The pump of a parts washer sits in a steel housing, partly under the cleaner. A removable cover closes the housing's open side and lets fluid in through a filter pad only.

Datum: centre of the housing's opening, seen from the front.

- Housing: 140 x 232 mm outside, corner radius 20 mm. An M4 nut sits at mid-height in each long side, 8 mm behind the rim.
- A foam seal between cover and rim must be squeezed to 3.2 mm.
- A pipe bracket on one long side begins 17 mm behind the rim.
- The filter pad, 76 mm square, lies on the cover's outside, 52 mm below centre. Three rails hold it; their feet need flat metal to 63 mm on each side of the pad's centre and 62 mm below it.
- The fluid surface is about 14 mm below the datum.
- Flow: at least 3 L/min.
- The cleaner carries oil and fuel.
- 20,000 a year; a spanner must open it.

A lid-shaped pan seals better here than a flat plate, since its skirt locates it and takes the screws from the side. I draw it 18 mm deep from 0.8 mm DC01. Inside it is 141 x 233 mm, 0.5 mm clear of the housing all round.

The two screw holes are 12 mm from the front face. With the nuts 8 mm behind the rim and 0.8 mm of sheet, the seal's gap is 12 - 8 - 0.8 = 3.2 mm. The holes are 5 mm, so the M4 screws find their nuts while the foam pushes back. The skirt covers 14 mm of the housing and stops 3 mm short of the pipe bracket.

Fluid enters through 36 holes of 6 mm, in a field 61 mm square that the pad covers fully. Their area is 1,018 mm², so 3 L/min passes at about 50 mm/s. The top row lies about 7 mm under the surface and draws no air.

The rails are spot-welded on before powder coating.

The part in OpenSCAD (millimetres):

```openscad
// Housing cover, front face down. The origin is the centre of its front face,
// 4 mm in front of the housing's opening; y is up, z runs back to the housing.

$fn = 96;

HOUSING_W = 140;
HOUSING_H = 232;
HOUSING_D = 84;
HOUSING_R = 20;
COVER_T = 0.8;
COVER_D = 18;
COVER_PLAY = 0.5;
COVER_FACE = HOUSING_D + 4;
COVER_SCREW = HOUSING_D - 8;
COVER_BEND = 1.8;  // inside radius
FILTER_Y = -52;
SIEVE_HOLE = 6;
SIEVE_GRID = [11, 11, 6, 6];  // pitch in x and y, count in x and y
M4_HOLE = 4.5;

eps = 0.01;

// A block with rounded corners and a rounded bottom edge, standing on z = 0.
module rounded_block(length, width, radius, bend, height) {
    hull()
        for (x = [-1, 1], y = [-1, 1])
            translate([x * (length / 2 - radius), y * (width / 2 - radius), 0])
                rotate_extrude()
                    hull() {
                        square([radius - bend, height]);
                        translate([0, bend]) square([radius, height - bend]);
                        translate([radius - bend, bend]) circle(bend);
                    }
}

// A drawn pan. Its wall stands outside the plan by the play.
module drawn(length, width, radius, play, bend, depth, t) {
    outer = play + t;
    difference() {
        rounded_block(length + 2 * outer, width + 2 * outer, radius + outer, bend + t, depth);
        translate([0, 0, t])
            rounded_block(length + 2 * play, width + 2 * play, radius + play, bend, depth - t + eps);
    }
}

module sieve() {
    for (i = [0 : SIEVE_GRID[2] - 1], j = [0 : SIEVE_GRID[3] - 1])
        translate([(i - (SIEVE_GRID[2] - 1) / 2) * SIEVE_GRID[0],
                   (j - (SIEVE_GRID[3] - 1) / 2) * SIEVE_GRID[1],
                   -eps])
            cylinder(d = SIEVE_HOLE, h = COVER_T + 2 * eps);
}

difference() {
    drawn(HOUSING_W, HOUSING_H, HOUSING_R, COVER_PLAY, COVER_BEND, COVER_D, COVER_T);
    translate([0, FILTER_Y, 0])
        sieve();
    translate([0, 0, COVER_FACE - COVER_SCREW])
        rotate([0, 90, 0])
            cylinder(r = M4_HOLE / 2 + 0.25, h = HOUSING_W + 10, center = true);
}
```
